- Closes the gap between a machine frame and a removable cover over a belt drive, so that fingers and scrap stay out.
- Datum: the end of a frame beam, 180 wide x 100 high, 2.5 wall, open. Heights run from its underside, widths outward from its inner side face.
- A cross tube, 60 high from the same underside, meets the inner face; its front is flush with the beam's end.
- A drive plate enters the beam's mouth 2.7 mm above the underside.
- The cover slides on from ahead. Its cheeks stand at -20 to -18.5 and 178.5 to 180. Its back wall is 3 mm ahead of the beam's end and stops 158 mm below the underside, to pass a motor.
- The cover's top ledge lies at 98.5 mm height.
- Load: a 50 N push from behind.
- 300 a year.

The cover's back must stay low to pass the motor, so the upper part of that wall belongs on the frame. It is a flat L of 1.5 mm DC01, laser cut and welded to the beam's end and the cross tube.

The lower leg hangs 173 mm below the beam and overlaps the cover's back by 15 mm. The faces stand 1.5 mm apart, so the cover slides on freely. A push from behind bends the guard only until it leans on the cover.

The upper leg is a strip 21.5 mm wide that shuts the gap between the beam's inner side and the cover's cheek. It ends 0.5 mm below the cover's ledge.

Along the beam's mouth the plate covers only the 2.5 mm thickness of the walls. That keeps the mouth open for the drive plate, which clears it by 0.2 mm. A weld bead on that edge would block the drive plate, so the seams run behind the guard, in its corners with the underside of beam and cross tube and with the beam's inner side.

The part in CadQuery (millimetres):

```python
"""Drive guard.

x = 0 is the middle of the sheet, y runs outward from the machine's middle and z up from the floor.
The beam's end is at x = -0.75, its inner side face at y = 820 and its underside at z = 720.
"""

import cadquery as cq

SHEET = 1.5
SIDE = 1000
INNER = 800
BEAM_IN = 820
WALL, CORNER = 2.5, 4.5  # of all frame tube
BEAM_UNDER = 720
BEAM_TOP = 820
GUARD_Z = 562  # where the front covers' backs end, so that they pass the Y motor

# on the frame; closes the front cover's back round the end of the side beam
guard = (
    cq.Workplane("YZ")
    .polyline([
        (INNER + 1, GUARD_Z - 15),
        (SIDE - CORNER, GUARD_Z - 15),
        (SIDE - CORNER, BEAM_UNDER + WALL),
        (BEAM_IN + WALL, BEAM_UNDER + WALL),
        (BEAM_IN + WALL, BEAM_TOP - 2),
        (INNER + 1, BEAM_TOP - 2),
    ])
    .close()
    .extrude(SHEET / 2, both=True)
    .edges("|X and (<Z or >Z)")
    .fillet(3)
)

result = guard
```
